- Stops a lift carriage at the top of its travel by meeting a rubber buffer fixed to the column.
- Datum: x forward from the column's centre, z up from the carriage's top.
- Welds to the back of the carriage plate, x = 184, which runs down from z = −25.
- Buffer: 25 mm diameter, axis at x = 131, to be met at z = +4.
- The column's face is at x = 110. A bellows frame at z = −25 to −22 leaves only x < 145.5 free.
- Two buffers stand side by side, 28 mm apart, each with its own lug. A rack's teeth begin 16 mm from the nearer buffer's axis.
- A greasing wheel turns below z = −159.
- Load: 6 kN downward on each lug, the drive's peak shared by two.
- 400 a year.

The buffer sits behind the bellows frame and the weld sits below it, so the lug is a crank: a foot on the carriage plate and a leg that rises through the frame's opening.

The leg runs from x = 119 to 143. That centres it on the buffer, with 9 mm to the column and 2.5 mm to the frame. At 20 mm thick it clears the rack's teeth by 6 mm and the other lug by 8. It carries 6,000 / (24 × 20) = 12.5 MPa.

The foot is 90 mm tall at the weld. With 53 mm of lever it bends at 6,000 × 53 / 27,000 = 12 MPa, so S235 is ample. The outer corner is cut off at a slant, as no load passes there. One laser-cut outline gives the whole shape, with no bend or machining.

CAD program (OpenSCAD, mm):

```openscad
// Stop lug, drawn lying flat: x is the brief's x, y is the brief's z, and the thickness runs along z.

$fn = 96;

STROKE = 1800;
OVERTRAVEL = 6;
SQUEEZE = 10;
COLUMN_H = 2310;
BUFFER_H = 30;
STOP_BLOCK = [34, 54, 30];
BELLOWS_ROOM = [146, 93];
PLEAT = 35;
FOLDS = 31;
FABRIC = 0.22;
CUFF_T = 1;
BELLOWS_X = BELLOWS_ROOM[0] + PLEAT;
STIFFENER_T = 0.5;
BELLOWS_CLOSED = ceil(FOLDS * (8 * FABRIC + STIFFENER_T)) + 2 * CUFF_T;
FRAME_T = 3;
END_ROOM = FRAME_T + BELLOWS_CLOSED + SQUEEZE + OVERTRAVEL;  // what each end of the column keeps beyond the stroke
CARRIAGE_X = BELLOWS_X + 3;
SHELF_T = 25;
GAP_TOP = FRAME_T - SHELF_T;  // the bellows end on a frame above and a frame below the side plates
GAP_BOTTOM = GAP_TOP - (COLUMN_H - STROKE - 2 * END_ROOM);
LOWEST = END_ROOM - GAP_BOTTOM;
LUG_T = 20;
LUG_TOP = COLUMN_H - STOP_BLOCK[2] - BUFFER_H - (LOWEST + STROKE + OVERTRAVEL);
LUG_OUTLINE = [
    [CARRIAGE_X, -45],
    [CARRIAGE_X, -135],
    [146, -135],
    [119, -95],
    [119, LUG_TOP],
    [143, LUG_TOP],
    [143, -45]
];  // upper stops

linear_extrude(height = LUG_T)
    polygon(LUG_OUTLINE);
```
